A cutting machine's moving beam stands at each end on a hollow aluminium seat with a drive inside. This part closes the seat's front and rear.

- Datum: middle of the base plate's top face.
- Two upright walls, 20 mm thick, run the seat's full length of 420 mm, 185 mm apart inside.
- A removable lid lies on them, 105 mm above the base.
- When the beam's carriage hits its end stop, it pushes sideways at the lid with up to 5 kN per seat; the end walls should keep the seat from leaning.
- Inside, a limit switch with its lead stands 30 mm from each end of the seat, so take as little of the length as possible.
- Chips and metal dust outside.
- 800 a year.

A plate that fills the opening between the walls braces them far better than its weight suggests, because a sideways push loads it in its own plane. Half of 5 kN on a section of 185 x 6 mm is only 2.3 MPa of shear. So 6 mm is enough, and it takes little of the seat's length.

The piece is a plain rectangle, 185 x 105 x 6 mm, sawn from 6061-T6 flat bar. The alloy matches the seat, so it can be TIG-welded to the base and to both walls. It reaches just up to the lid and has no joint with it, which leaves the lid free to come off. It has no holes that would let dust in.

CAD program (build123d, mm):

```python
"""Seat end wall. The origin is the middle of its own lower face; in the seat that point lies 207 mm in front of or behind the datum."""

from build123d import *

RAIL_Z = 535
HG30 = dict(w=28, h=26, m=8, sink=12, pitch=80, bw=60, bh=45, bl=97, holes=40, bm=8, deep=10)
SEAT_X = (885, 1110)
SEAT_BASE_T = 20
SEAT_WALL = 20
SEAT_END = 6
SEAT_TOP_T = 15
BEAM_Z = (720, 870)
SEAT_Z = RAIL_Z + HG30["bh"]
SEAT_FLOOR, SEAT_ROOF = SEAT_Z + SEAT_BASE_T, BEAM_Z[0] - SEAT_TOP_T


def block(x0, x1, y0, y1, z0, z1, mode=Mode.ADD):
    with Locations(((x0 + x1) / 2, (y0 + y1) / 2, (z0 + z1) / 2)):
        Box(abs(x1 - x0), abs(y1 - y0), abs(z1 - z0), mode=mode)


half = (SEAT_X[1] - SEAT_X[0]) / 2 - SEAT_WALL
with BuildPart() as p:
    block(-half, half, -SEAT_END / 2, SEAT_END / 2, 0, SEAT_ROOF - SEAT_FLOOR)

result = p.part
```
